A long aluminium beam, 80 x 160 mm, is assembled on site from sections butted end to end. Dowels align the sections. This part holds a joint together from inside the beam's slots, two in the top and two in the bottom.

- Slot, measured down from the beam's face: 8 mm wide through lips 4.5 mm thick, then 20 mm wide down to 6.5 mm. From there it narrows at 45° to 8.5 mm wide at 12.25 mm.
- Pull along the slot: 1.2 kN on each part, from bending between supports.
- A belt slides on the top face, so nothing may stand above it.
- It must go in from the open end of a slot, and be tightened and released from outside with the joint closed.
- Dry hall, 0 to 40 °C.
- 240 a year.

The part has to lock two slots in line using only an 8 mm opening for the tool. A flat bar does this if set screws press on the slot's floor and force it up against the lips.

I saw it from bright S235 flat, 16 mm wide and 7 mm thick. A square-edged bar of that width would foul the narrowing slot at 4 mm of thickness. A 45° bevel below the upper 3.5 mm lets it pass at 7 mm, which gives an M8 screw five turns of thread instead of three.

It is 300 mm long, half in each section, with M8 threads 40 and 120 mm either side of the joint. At 5 kN a screw, two screws give 2 x 5 x 0.15 = 1.5 kN of friction at the lips alone. At a thread the net section is 44 mm², so 1.2 kN makes 27 MPa. With 10 mm screws the ends stay 2.25 mm below the face. Zinc plating keeps off rust.

CAD program (CadQuery, mm):

```python
"""Splice bar.

y runs along the slot, with the joint at y = 0. z = 0 is the bar's top, which bears against the lips 4.5 below the beam's face.
"""

import cadquery as cq

SPLICE_L, SPLICE_W, SPLICE_T, SPLICE_EDGE = 300, 16, 7, 3.5
SPLICE_HOLES = (-120, -40, 40, 120)


def mirrored(half):
    """A closed outline from its right half."""
    return half + [(-u, v) for u, v in reversed(half)]


result = (
    cq.Workplane("XZ")
    .polyline(mirrored([(SPLICE_W / 2 - SPLICE_T + SPLICE_EDGE, -SPLICE_T), (SPLICE_W / 2, -SPLICE_EDGE), (SPLICE_W / 2, 0)]))
    .close()
    .extrude(SPLICE_L / 2, both=True)
    .copyWorkplane(cq.Workplane("XY"))
    .pushPoints([(0, y) for y in SPLICE_HOLES])
    .hole(8)
)
```
